- Turns the rotor shaft of a toy quadcopter, one per rotor, 400,000 a year.
- Datum: the shaft's axis, with z up from the underside of the cup that houses the gear; mm.
- Meshes with a PA6 pinion: 14 teeth, module 0.3, 20 degrees, profile shift +0.3, at 12.0 centres, teeth from z 3 to 7. Ratio 4.71; total backlash 0.1, of which the pinion's thinning gives 0.02.
- Sits on a steel shaft whose seat is 2.6 across and roughened, from z 2.3 to 5.3, under a collar 4.2 across.
- Free room: radius 10.8, z 0.7 to 5.8.
- Up to 7,100 rpm, 4.8 mN m; 16 mN m for 0.2 s when a blade is blocked.
- Runs dry; every gram costs flight time.

Dry running against a PA6 pinion suits acetal, which also moulds fine teeth accurately. The ratio gives 66 teeth. A shift of -0.3 matches the pinion's, keeps the centres at 12.0 and brings the tips to 20.2 across, inside the room. The teeth are thinned by 0.08 to complete the backlash.

The face is 2 mm wide, from z 3.3 to 5.3. At a blocked blade the teeth see 16 / 9.9 = 1.6 N, which that width carries easily.

To save mass, only the rim and hub have full height. Between them is a 0.9 web in the middle of the face, with six 3.6 holes. Even spacing keeps the gear balanced and lets it shrink round.

The hub runs 1 mm below the face, which makes it 3 mm long; below the lead-in, 2.8 mm of it grip the shaft. Its bore is 2.5 on the 2.6 seat. A lead-in at the top starts the press, which ends at the collar.

CAD program (CadQuery, mm):

```python
"""Spur gear."""

from math import acos, cos, degrees, pi, radians, sin, tan
import cadquery as cq

MODULE = 0.3
GEAR_TEETH = 66
PRESSURE_ANGLE = 20
SHIFT = 0.3
GEAR_THINNED = 0.08
LEAD_IN = 0.3
PRESS = 0.1
GEAR_Z, GEAR_W, GEAR_WEB, GEAR_RIM_R, GEAR_HUB_D, GEAR_HOLES, GEAR_HOLE_D = 3.3, 2, 0.9, 8.8, 4.8, 6, 3.6
GEAR_HUB_Z, GEAR_TOP = 2.3, GEAR_Z + GEAR_W
KNURL_D = 2.6


def slope(angle):
    return tan(radians(angle))


def polar(radius, angle):
    return radius * cos(radians(angle)), radius * sin(radians(angle))


def toothed(plane, teeth, shift, thinned):
    """The outline of an involute spur gear, with a tooth on +x."""
    pitch = MODULE * teeth / 2
    base, tip, root = pitch * cos(radians(PRESSURE_ANGLE)), pitch + MODULE * (1 + shift), pitch - MODULE * (1.25 - shift)
    involute = lambda r: tan(acos(base / r)) - acos(base / r)
    thick = MODULE * (pi / 2 + 2 * shift * slope(PRESSURE_ANGLE)) - thinned
    half = lambda r: degrees(thick / (2 * pitch) + involute(pitch) - involute(max(r, base)))
    radii = (root, (root + tip) / 2, tip)
    outline = plane
    for k in range(teeth):
        middle = 360 * k / teeth
        rise = [polar(r, middle - half(r)) for r in radii]
        fall = [polar(r, middle + half(r)) for r in radii[::-1]]
        outline = outline.lineTo(*rise[0]) if k else outline.moveTo(*rise[0])
        outline = outline.threePointArc(rise[1], rise[2]).lineTo(*fall[0]).threePointArc(fall[1], fall[2])
    return outline.close()


def make_spur_gear():
    blank = toothed(cq.Workplane("XY", origin=(0, 0, GEAR_Z)), GEAR_TEETH, -SHIFT, GEAR_THINNED).extrude(GEAR_W)
    recess = cq.Workplane("XY").circle(GEAR_RIM_R).extrude(GEAR_W)
    hub = cq.Workplane("XY", origin=(0, 0, GEAR_HUB_Z)).circle(GEAR_HUB_D / 2).extrude(GEAR_TOP - GEAR_HUB_Z)
    return (
        blank
        .cut(recess.translate((0, 0, GEAR_Z - (GEAR_W + GEAR_WEB) / 2)))
        .cut(recess.translate((0, 0, GEAR_Z + (GEAR_W + GEAR_WEB) / 2)))
        .union(hub)
        .faces(">Z").workplane(origin=(0, 0, GEAR_TOP))
        .polarArray((GEAR_RIM_R + GEAR_HUB_D / 2) / 2, 0, 360, GEAR_HOLES)
        .hole(GEAR_HOLE_D)
        .faces(">Z").workplane(origin=(0, 0, GEAR_TOP))
        .cskHole(KNURL_D - PRESS, KNURL_D - 2 * PRESS + 2 * LEAD_IN, 90)
    )


result = make_spur_gear()
```
